- Holds a round lamp at each side of a robot's head, where an ear would be, and finishes the hole behind it.
- Datum: a flat plane 0.5 mm outside the head's widest point, z outward along the hole's axis. The head curves away from it: by 5 mm at the hole's lower edge and 3 mm at its rear edge, and at 27 mm from the axis by 7 mm and 5 mm.
- Hole: 40 mm. The seam between the head's front and back shells runs straight through its middle; shells are 2.5 mm thick, and the back one goes on and comes off from behind.
- Lamp: 33.6 mm across, 2 mm thick, with a socket 6 × 4 mm that stands 4 mm out of its back and takes a thin cable. Over it lies a white ring, 33.6 mm across and 2 mm thick.
- Raised guards in front of and above the ear begin 35 mm from the axis. There the front one stands about 2 mm outside the datum and the upper one 0.6 mm, and the ear should be level with them.
- No load beyond a hand's touch; 0.5 W of heat; indoors.
- 1,400 a year.

Everything about this piece is round, so I turn it from ABS rod and save a mould. ABS also bonds well to painted or moulded heads, and half a watt doesn't trouble it.

A spigot of 39.7 mm reaches 7 mm behind the datum and centres the ring across the shells' seam. At the hole's lower edge, where the head lies 5 mm back, 2 mm of it are still in the shell. It is glued to the front shell only, so that the back one still comes off. The flange is 54 mm wide, so from the side it covers the hole's edge by 7 mm all round and hides where the seam ends. From below and behind, both show through a gap that opens to 7 mm at the flange's lower rim; only the spigot fills the hole there. The flange stands 2 mm high, and its outer edge has a 1.5 mm chamfer. At 3 mm the ear would stand about 1 mm proud of the front guard and 2.4 mm proud of the upper one. At 2 mm it is level in front but still 1.4 mm proud above, as a flat face can't match both. At 27 mm radius it keeps 8 mm away from them.

The front is recessed to 34 mm diameter and 4 mm depth, down to z = -2: exactly the lamp and the white ring on top of each other, flush with the rim. Behind the recess a 16 mm bore leaves room for the lamp's socket and its plug, and the floor round that bore is the face to which the lamp is glued.

The model, in CadQuery:

```python
"""Ear ring."""

import cadquery as cq

LEAD_IN = 0.5  # chamfer on seats and spigots
CABLE_BORE = 12
INLAY_GAP = 0.15
EAR_D = 54
EAR_HOLE = 40
EAR_LAMP = (33.6, 2)

bore_r = (CABLE_BORE + 4) / 2
spigot_r = EAR_HOLE / 2 - INLAY_GAP

# Its face is level with the guard in front of it
ear = (
    cq.Workplane("XZ")
    .moveTo(bore_r, -7)
    .lineTo(spigot_r - LEAD_IN, -7)
    .lineTo(spigot_r, -7 + LEAD_IN)
    .lineTo(spigot_r, 0)
    .lineTo(EAR_D / 2, 0)
    .lineTo(EAR_D / 2, 2 - 1.5)
    .lineTo(EAR_D / 2 - 1.5, 2)
    .lineTo(34 / 2, 2)
    .lineTo(34 / 2, -EAR_LAMP[1])
    .lineTo(bore_r, -EAR_LAMP[1])
    .close()
    .revolve(360, (0, 0, 0), (0, 1, 0))
)

result = ear
```
